A steriliser weighing 120 kg with water and load rolls on four swivel castors under a 2 mm stainless floor. The floor is too thin to take a castor by itself, so a reinforcement is needed on its upper side at each one, 8,000 a year.

The castor's 36 mm head plate bears on the floor from below. Its M10 stem stands 20 mm above that face, passes through a 10.5 mm hole, and takes a lock nut 16 mm across flats and 11.4 mm high. The wheel trails 20 mm behind the stem. On an uneven threshold two castors may carry everything, 590 N each. Nothing else stands within 35 mm of the stem's axis, and the floor is sometimes wet.

The trailing wheel puts 590 N x 20 mm = 11.8 N m into the floor. If half of that bends a strip 36 mm wide at each side of the head plate, a 2 mm floor alone sees 6 x 5,900 / (36 x 2²) = 246 MPa, about the yield of 304. A 5 mm plate alone sees 39 MPa.

So the pad is a plain 5 mm disc, laser cut from 304, which welds readily to the stainless floor and needs no coating. Thickness has an upper limit too: floor, pad and nut take 2 + 5 + 11.4 = 18.4 mm of the 20 mm stem, so the nut's locking ring is fully engaged.

A diameter of 64 mm carries the load well beyond the head plate and leaves 3 mm to the nearest neighbour. The 10.5 mm bore matches the floor's hole.

CAD program (CadQuery, mm):

```python
"""Castor pad."""

import cadquery as cq

PAD_D = 64
PAD_T = 5

bore = 10.5

result = cq.Workplane("XY").circle(PAD_D / 2).circle(bore / 2).extrude(PAD_T)
```
